A drone's 14.7 kg battery drops into an open carrier and hangs on its rim, and it must not go in the wrong way round. Take the middle of the opening as datum, in mm. The opening is 410.8 × 130.8. The battery is 405 × 125 at the rim with 19 mm corner chamfers, and 6.6 smaller on every side at its leading end, where a bevel 4 high takes 4 of that. One corner is cut back to x = -181, y = -38, from the leading end to 3 above the rim, and a hanging ledge reaches y = -68.5. Design the stop that uses that corner. It sits on the flat rim, which ends at y = -93, over M5 bolts at (-208, -81) and (-170, -81). Gloved crews will drop batteries on it. 600 a year.

Only the cut-back corner can pass something that stands in that corner of the opening. A flat L-shaped plate does this. The corner that points into the opening lies at (-183, -40), 2 mm clear of a battery that is the right way round.

The test is the leading end of a reversed one, where it is smallest. In the middle of the opening its chamfer overlaps the plate's rounded corner by about 8 mm, and the battery lands on metal at once. Pushed toward the far corner it has 9.5 mm of play each way, 13.5 mm on the diagonal, and slips past. It does not get far: above the bevel the overlap is 12.4 mm and the play 7.8 mm, so the battery stops about 2 mm in.

One leg of the L runs along the rim to both bolts, and its edge at y = -70.5 clears the hanging ledge by 2 mm. The other rests on the end of the rim and reaches over the opening. 2.28 mm 6061-T6 sheet stays 0.7 mm under the battery's full corner above the cut-back. The battery's whole weight, 144 N on the tip of the overhang, bends it with 3F/t² = 83 MPa, and it yields at 276 MPa. That is ample for a battery set down, but not for a dropped one: a fall of 50 mm brings 7 J, and the tip springs back from only about 0.2 J. Beyond that it gives way at about 0.7 kN, so one such blow on the tip can bend it down by 10 mm or more. On an overhang of 20 mm that costs at least 3 mm of reach, out of the 4.6 mm by which the plate stops a reversed battery, and the next blow can fold it away. As drawn, then, the plate does not stand up to dropped batteries, and there is no room for a much thicker one. The carrier must hold the tip up: two ribs moulded in that corner, from its floor to its rim, under the plate's two edges over the opening. The cut-back starts at the battery's leading end, so it clears them too. Until the carrier has them, crews must change a plate whose tip is bent. It is cut by laser, tumbled for gloved hands and anodised.

CAD program (build123d, mm):

```python
"""Key plate."""

import math
from build123d import *

G1 = 33.25  # ISO 228 G1 pipe thread
PITCH = {3: 0.5, 4: 0.7, 5: 0.8, 6: 1.0, 8: 1.25, 10: 1.5, G1: 2.309}
CLEAR = {3: 3.4, 4: 4.5, 5: 5.5, 6: 6.6, 8: 8.4}
CORE = {**{d: d - pitch for d, pitch in PITCH.items()}, G1: 30.5}  # tap drills


def rod(at, along, d, length):
    return Solid.make_cylinder(d / 2, length, Plane(Vector(at), z_dir=Vector(along)))


def drilled(table):
    """The room that a table of holes takes; a blind thread has three pitches of core hole under it."""
    rooms = []
    for h in table:
        room = rod(h.at - h.along * 0.3, h.along, h.d, h.depth + (0.3 if "blind" in h.kind else 0.6))
        rooms.append(room.fuse(rod(h.at, h.along, CORE[h.d], h.depth + 3 * PITCH[h.d])) if h.kind == "blind tap" else room)
    return rooms


def outline(points, radius=0, plane=Plane.XY):
    """A closed wire through (u, v) or (u, v, radius), its corners rounded."""
    corners = []
    for k, p in enumerate(points):
        before, here, after = (Vector(*q[:2]) for q in (points[k - 1], p, points[(k + 1) % len(points)]))
        a, b, r = (before - here).normalized(), (after - here).normalized(), p[2] if len(p) > 2 else radius
        half = math.radians(a.get_angle(b)) / 2
        corners.append([here + a * (r / math.tan(half)), here + (a + b).normalized() * (r / math.sin(half) - r), here + b * (r / math.tan(half))] if r else [here])
    edges = []
    for corner, following in zip(corners, corners[1:] + corners[:1]):
        if len(corner) == 3:
            edges.append(Edge.make_three_point_arc(*corner))
        if (following[0] - corner[-1]).length > 1e-6:
            edges.append(Edge.make_line(corner[-1], following[0]))
    return plane.location * Wire(edges)


def shape(points, radius=0, plane=Plane.XY):
    area = sum(p[0] * q[1] - q[0] * p[1] for p, q in zip(points, [*points[1:], points[0]]))
    return Face(outline(points if area > 0 else points[::-1], radius, plane))


SHEET = 2.28
SHELF_Y, SHELF_EDGE, BATTERY_PLUG_X, SOCKET_EAR, LATCH_EAR = -81, -93, 135, 36, 18
KEY_BOLTS, LATCH_BOLTS, SOCKET_BOLTS = ([Vector(x, SHELF_Y) for x in pair] for pair in ((-208, -170), (-LATCH_EAR, LATCH_EAR), (BATTERY_PLUG_X - SOCKET_EAR, BATTERY_PLUG_X + SOCKET_EAR)))
BATTERY_HALF = (202.5, 62.5)
LEDGE = 6
KEY_CORNER, KEY_PLAY = (-181, -38), 2  # one corner of the pack is rebated; a plate in that corner of the rim stops a pack that is the wrong way round


def key_plate_profile():
    x, y = (v - KEY_PLAY for v in KEY_CORNER)
    edge = -BATTERY_HALF[1] - LEDGE - KEY_PLAY
    with BuildSketch() as profile:
        add(shape([(-220, SHELF_EDGE + 2), (-160, SHELF_EDGE + 2), (-160, edge), (x, edge, 1), (x, y), (-220, y)], 3))
        with Locations(*KEY_BOLTS):
            Circle(CLEAR[5] / 2, mode=Mode.SUBTRACT)
    return profile.sketch


profile = key_plate_profile()
thickness = SHEET
holes = ()
plane = Plane.XY

with BuildPart() as part:
    with BuildSketch(plane):
        add(profile)
    extrude(amount=thickness)
    if holes:
        add(drilled(holes), mode=Mode.SUBTRACT)

result = part.part
```
